Eight spring contacts of a network jack need their roots held square to a circuit board while they are soldered and later, when a plug presses each with up to 1.5 N about 10 mm in front of the board. Measured from the cable axis and the jack's face, they lie 1.02 mm apart from x 3.57 to −3.57 mm, alternately at z 3.0 and −0.7 mm, starting high; each root is 0.35 mm thick and 1.6 mm wide with 0.07 mm tangs, and is pushed in from the front until it stops on the board at y 16.7 mm. The housing gives a room from y 4.0 mm back, which at the board is 10.0 mm wide, with its floor at z −5.5 and its roof at 4.4 mm, and whose sides and floor close in by 0.5° towards the front; the contacts hang down to z −4.0 mm and must stay free to dip, and 1,000,000 carriers a year are needed in flame class V-0.

Solder heat travels up the contacts into this piece, so I choose glass-filled PBT V-0, which stands more heat than polycarbonate. It is injection moulded.

A wall 1.5 mm thick stands flat on the board and carries eight slots. Each is 1.6 × 0.31 mm, so it squeezes the strip by 0.04 mm and the tangs bite into its ends. In each row the slots are 2.04 mm apart, which leaves webs of 0.44 mm. A V groove, 0.25 mm deep, runs across the front of each row and leads the strips in.

From the wall's foot a tray 1.1 mm thick, thinning to 0.9 mm at its tip, reaches forward to y 4.4 mm. It lies on the housing's floor and keeps the wall from tipping when the plug loads the contacts. Its top at z −4.4 mm leaves 0.4 mm under the lowest contact. A width of 9.8 mm at the board, with the same draft as the room, gives 0.1 mm of play each side.

CAD program (CadQuery, mm):

```python
"""Contact carrier."""

import cadquery as cq

DRAFT = 0.5
PLAY = 0.2
BLEND = 0.3
LEAD = 0.25  # lead-in of the slots that the contacts enter
PITCH = 1.02
PIN_X = {pin: (4.5 - pin) * PITCH for pin in range(1, 9)}
COMB_END = 4.0
ROOM_W = 10.0
ROOM_Z = (-5.5, 1.1)
BOARD_Y = 16.7
STRIP_T = 0.35
ROOT_W = 1.6
HIGH, LOW = (3.0, 13.6, -0.8, 30), (-0.7, 13.9, -3.8, 45)  # height of the tail, y of the upright leg, height of the run, fall behind the crest
CONTACT_AT = {pin: (x, (HIGH if pin % 2 else LOW)[0]) for pin, x in PIN_X.items()}
CARRIER_FLOOR, CARRIER_Y, CARRIER_TOP = -4.4, 15.2, 4.1
GRIP = 0.04


def lead_in(y, z, gap, width):
    """A V groove across a front face, which leads a row of strips into slots of this gap."""
    return (
        cq.Workplane("YZ", origin=(0, y, z))
        .polyline([(0, gap / 2 + LEAD), (0, -gap / 2 - LEAD), (LEAD, -gap / 2), (LEAD, gap / 2)])
        .close()
        .extrude(width / 2, both=True)
    )


def pad(width, ys, zs, r):
    """A rounded rectangle extruded between these bounds, drafted towards -Y from its full size."""
    outline = cq.Sketch().rect(width, zs[1] - zs[0]).vertices().fillet(r)
    return (
        cq.Workplane("XZ", origin=(0, ys[1], sum(zs) / 2))
        .placeSketch(outline)
        .extrude(ys[1] - ys[0], taper=DRAFT)
    )


width, bottom = ROOM_W - PLAY, ROOM_Z[0]

# tray that lies on the housing's floor, and the wall that grips the contacts' roots
carrier = pad(width, (COMB_END + 2 * PLAY, BOARD_Y), (bottom, CARRIER_FLOOR), BLEND)
carrier = carrier.union(pad(width, (CARRIER_Y, BOARD_Y), (bottom, CARRIER_TOP), BLEND))

slots = (
    cq.Workplane("XZ", origin=(0, CARRIER_Y, 0))
    .pushPoints(list(CONTACT_AT.values()))
    .rect(ROOT_W, STRIP_T - GRIP)
    .extrude(CARRIER_Y - BOARD_Y)
)
carrier = carrier.cut(slots)
for row in (HIGH[0], LOW[0]):
    carrier = carrier.cut(lead_in(CARRIER_Y, row, STRIP_T - GRIP, width))

result = carrier
```
